Design the fixed seat of a camera stabiliser's first motor, which also joins the head to its rod. On the motor's axis, with z = 0 at the top of a trim ring of 30.2 mm bore, the motor's round board, 27.2 mm across, rests at z = 1.3 and takes three M1.6 screws from below at radius 10.6 mm, at 0, 120 and 240 degrees. The rod ends in an eye 6 mm wide, 8 mm in diameter, with a 3.1 mm hole at x = 3.7, z = −16. The head swings on it by 90 degrees, must stay where it is put against 0.6 N m for years, and bears 2 N m sideways. Two shoulders on the eye, which reach 5.8 mm from the hole's middle, end the swing against a stop 2.4 mm thick on the head. An M3 bolt clamps the joint at about 580 N through disc springs, 8 mm across, under its head and its nut. The rod leans 15 degrees from the motor's axis, towards +x as it rises, and lifts the head out of the ring that way. A plug 6.6 mm wide is pushed into the board from below, at x = −10.2, after the head is on. The rotor's lug, 14 degrees wide at its tip, passes outside radius 13.8 mm down to z = 2.7 and must stop after 331 degrees; at mid-travel it stands at 213.5 degrees. 500,000 a year.

A joint that stays put for years needs a steady clamp, and plastic lugs would creep under it. So this is an aluminium die casting, with only the pivot hole drilled.

It is a cup with 1.2 mm walls, 29.8 mm across, that narrows downwards by 16 degrees a side and so passes the ring along the leaning rod. Two lugs, 1.5 mm thick at the hole, take the eye between them. A web between them stops the swing, and a 1.3 mm slit parts it up to the cup's floor, so that the sprung bolt can draw the lugs together. Sideways, 2 N m over lugs 7.6 mm apart is 260 N in each; beside the hole about 8 mm² remain, so about 32 MPa.

Three hollow posts carry the board. Their counterbores are 3.9 mm wide at the screw heads and leave 1.2 mm of metal under the board. An opening of 8.8 x 7.2 mm in the floor lets the plug through. On the rim, a rib 14.5 degrees wide at 33.5 degrees, opposite the lug's mid-travel place, stops the rotor both ways.

CAD program (build123d, mm):

```python
"""Pan base."""

import math
from build123d import *

DRAFT = 1.0
PAN_AT, PAN_LEAN = (0.5, 0, 160), 15
PAN_POSE = -47
PAN_RANGE = (-85, 246)
STATOR_SCREW_R = 10.6
SCREW_ANGLES = (60, 180, 300)
STAR_Z = (-2.9, -0.9)
PCB_T = 0.8
DRIVER_Z = STAR_Z[0] - PCB_T
BULKHEAD = 1.2
SMALL_CLEAR = 1.9
PAN_MOTOR_Z = 5
PAN_MOTOR_TURN = 60
STOP_R = (13.9, 14.85)
PIVOT_AT = (8.2, 0, 145.5)
EYE_R = 4
EYE_Y = 3
LUG_Y = 4.6
WEB_T = 2.4
PIVOT_HOLE = 3.1
LUG_R, WEB_SLIT = 4.2, 1.3
PAN_BASE_R, PAN_BASE_Z, PAN_BASE_WALL = 14.9, (-4.2, 2.3), 1.2
POST_D, HEAD_ROOM, POST_DRAFT = 6.5, 3.9, 3  # the counterbore has DIN 974's size at the head's seat
HATCH_X = (-11.6, -2.8)
HATCH_W = 7.2
PAN_BASE = Pos(PAN_AT) * Rot(0, -PAN_LEAN, 0)


def sin(a):
    return math.sin(math.radians(a))


def cos(a):
    return math.cos(math.radians(a))


def taper(height, angle=DRAFT):
    return abs(height) * math.tan(math.radians(angle))


def polar(r, a):
    return r * cos(a), r * sin(a)


def outline(corners, plane=Plane.XY):
    """A closed wire through (u, v) or (u, v, corner radius)."""
    at, turns = [Vector(c[0], c[1]) for c in corners], []
    for k, c in enumerate(corners):
        a, b = (at[k - 1] - at[k]).normalized(), (at[(k + 1) % len(at)] - at[k]).normalized()
        half, r = a.get_angle(b) / 2, c[2] if len(c) > 2 else 0
        turns.append([at[k] + a * (r * cos(half) / sin(half)), at[k] + (a + b).normalized() * (r / sin(half) - r), at[k] + b * (r * cos(half) / sin(half))] if r else [at[k]])
    edges = []
    for turn, following in zip(turns, turns[1:] + turns[:1]):
        if len(turn) == 3:
            edges.append(Edge.make_three_point_arc(*turn))
        if (following[0] - turn[-1]).length > 1e-6:
            edges.append(Edge.make_line(turn[-1], following[0]))
    return Wire([plane * e for e in edges])


def turned(corners):
    """A body of revolution about z through (r, z)."""
    return Solid.revolve(Face(outline(corners, Plane.XZ)), 360, Axis.Z)


def peg(d, z0, z1, at=(0, 0), draft=DRAFT):
    """A round boss or core pin, d across at z0, narrowing towards z1."""
    return Pos(*at) * turned([(0, z0), (d / 2, z0), (d / 2 - taper(z1 - z0, draft), z1), (0, z1)])


def rod(d, z0, z1, at=(0, 0)):
    return peg(d, z0, z1, at, 0)


def between(*wires):
    return Solid.make_loft(list(wires), ruled=True)


def prism(corners, z0, z1):
    return Solid.extrude(Face(outline(corners, Plane.XY.offset(z0))), (0, 0, z1 - z0))


def across(corners, y0, y1):
    """A side view through (x, z), drawn out along y."""
    return Solid.extrude(Face(outline(corners, Plane.XZ.offset(-y0))), (0, y1 - y0, 0))


def block(x, y, z0, z1, r=0, draft=0):
    """A box over the spans x and y at z0, with corners r, narrowing towards z1."""
    def level(z, t):
        (x0, x1), (y0, y1), corner = sorted(x), sorted(y), r and r - t
        return [(x0 + t, y0 + t, corner), (x1 - t, y0 + t, corner), (x1 - t, y1 - t, corner), (x0 + t, y1 - t, corner)], Plane.XY.offset(z)
    if not draft:
        return prism(level(z0, 0)[0], z0, z1)
    return between(outline(*level(z0, 0)), outline(*level(z1, taper(z1 - z0, draft))))


def span(width, middle=0):
    return middle - width / 2, middle + width / 2


def sector(r0, r1, middle, angle, z0, z1, draft=0):
    """Part of a ring, narrowing from z0 to z1."""
    def level(z, t):
        half = angle / 2 - math.degrees(t / r0)
        inner, outer = ([Vector(*polar(r, middle + k * half), z) for k in (-1, 0, 1)] for r in (r0 + t, r1 - t))
        return Wire([Edge.make_three_point_arc(*outer), Edge.make_line(outer[2], inner[2]), Edge.make_three_point_arc(*inner[::-1]), Edge.make_line(inner[0], outer[0])])
    return between(level(z0, 0), level(z1, taper(z1 - z0, draft)))


def stop_angles(pose, travel):
    """The width of a rotor's lug at 180 degrees and of the rib that it meets, and where that rib stands."""
    return (360 - travel[1] + travel[0]) / 2 - 0.3, pose + sum(travel) / 2


PIVOT_IN_BASE = (PAN_BASE.inverse() * Pos(PIVOT_AT)).position
PAN_POSTS = [polar(STATOR_SCREW_R, a + PAN_MOTOR_TURN) for a in SCREW_ANGLES]


def pan_base_room():
    (low, high), r = PAN_BASE_Z, PAN_BASE_R - PAN_BASE_WALL
    return turned([(0, low + PAN_BASE_WALL), (r - 0.9, low + PAN_BASE_WALL, 0.8), (r - 0.05, 0), (r + 0.05, high + 3), (0, high + 3)])


def hatch(grow, z0, z1):
    return block((HATCH_X[0] - grow, HATCH_X[1] + grow), span(HATCH_W + 2 * grow), z0, z1, 1.5 + grow)


def pan_base_casting():
    """Die-cast cup under the pan stator; its cone lifts out of the trim ring along the rod, which leans by PAN_LEAN from the motor's axis. The fork's web is slit, so that the bolt can close the lugs on the rod's tip.
    The rod's lead is plugged in through the hatch in its floor."""
    (low, high), x, z, seat = PAN_BASE_Z, PIVOT_IN_BASE.X, PIVOT_IN_BASE.Z, PAN_MOTOR_Z + DRIVER_Z
    width, angle = stop_angles(PAN_POSE, PAN_RANGE)
    shell = turned([(0, low), (PAN_BASE_R - taper(low, PAN_LEAN + 1), low, 0.8), (PAN_BASE_R, 0), (PAN_BASE_R - 0.05, high), (0, high)])
    with BuildPart() as base:
        add(shell)
        add(pan_base_room(), mode=Mode.SUBTRACT)
        add([peg(POST_D, low + 0.5, seat, at, POST_DRAFT) & shell for at in PAN_POSTS])
        add(sector(STOP_R[0] - 0.15, STOP_R[1] + 0.02, angle, width + 0.3, high - 0.1, high + 2.4, 1.5))
        lug = [(x - 5.6, low + 0.5), (x - LUG_R + 0.3, z - LUG_R, LUG_R - 0.1), (x + LUG_R - 0.3, z - LUG_R, LUG_R - 0.1), (x + 5.6, low + 0.5)]
        add(across(lug, -9, 9) & block(span(20, x), span(2 * (LUG_Y + taper(low - z - 2.5, 0.6))), low + 1, z - 6, draft=0.6))
        add(block(span(20, x), span(2 * (EYE_Y + taper(11.5, 0.6))), z - 6, low, draft=0.6), mode=Mode.SUBTRACT)
        add(across([(x - WEB_T / 2 - 0.2, low), (x - WEB_T / 2, z + EYE_R + 0.3), (x + WEB_T / 2, z + EYE_R + 0.3), (x + WEB_T / 2 + 0.2, low)], -EYE_Y - 0.1, EYE_Y + 0.1))
        add(block(span(2 * WEB_T, x), span(WEB_SLIT), z + EYE_R, low, draft=1), mode=Mode.SUBTRACT)
        add(hatch(0, low, low + PAN_BASE_WALL + 0.2), mode=Mode.SUBTRACT)
        for at in PAN_POSTS:
            add([peg(HEAD_ROOM + 2 * taper(seat - BULKHEAD - low, POST_DRAFT), low, seat - BULKHEAD, at, POST_DRAFT), rod(SMALL_CLEAR, low, seat, at)], mode=Mode.SUBTRACT)
    return base.part


with BuildPart() as base:
    add(pan_base_casting())
    add(Pos(PIVOT_IN_BASE) * Rot(90, 0, 0) * rod(PIVOT_HOLE, -6, 6), mode=Mode.SUBTRACT)

result = base.part
```
